The drone stands on two level skids, carbon tubes of 25 mm outside diameter with open ends. Each end needs a foot that softens touchdown on concrete, closes the tube and keeps the skid off the ground. The skid's axis must lie 24 mm above the floor, because clamp ears reach 18.5 mm below it further along. The nearest clamp leaves at least 80 mm of free tube. A laden landing at 8 g puts about 460 N on one foot. It meets mud, water and sun, and must not come off when the craft is dragged through grass. Four to a craft: 400 a year.

The height of the skid's axis fixes the foot at 48 mm across. Round, it needs no alignment on the tube, and 11.5 mm of cushion lies under the carbon. Only 24 - 18.5 = 5.5 mm of that can be used, because then the clamp ears touch the floor.

I press it from integral-skin foam in a small mould. The core is soft enough to give, and the closed skin keeps out water and wears better than cut foam. It is 64 mm long with a 54 mm bore, so 10 mm of foam stand in front of the tube's end. Over that bore the landing load is 460 / (25 x 54) = 0.34 MPa. The grade of foam is still open: it must be firm enough that the foot gives at most 5 mm under 460 N on a flat plate, or the ears strike the concrete. The first feet have to be loaded that way before the rest are made.

The bore has the tube's own size, 25 mm. That leaves no squeeze, so a film of glue alone holds the foot. It covers pi x 25 x 54 = 4240 mm², and even at 0.1 MPa it takes 420 N, far more than grass pulls. With no screw or clip in the foot, nothing metal can scrape the ground there. The closed end has a 5 mm radius, which slides over grass. The open end has 3 mm, and the mould parts where that radius begins.

CAD program (CadQuery, mm):

```python
"""Foot."""

import cadquery as cq

FOOT_D = 48
FOOT_L = 64
FOOT_BORE_L = 54
FOOT_R = 5
LEG_D = 25


def make_foot():
    """Open end on z = 0. The bore is the tube's size; a film of glue holds the foot."""
    return (
        cq.Workplane("XY")
        .circle(FOOT_D / 2)
        .extrude(FOOT_L)
        .faces(">Z")
        .edges()
        .fillet(FOOT_R)
        .faces("<Z")
        .edges()
        .fillet(FOOT_R - 2)
        .cut(cq.Workplane("XY").circle(LEG_D / 2).extrude(FOOT_BORE_L))
    )


result = make_foot()
```
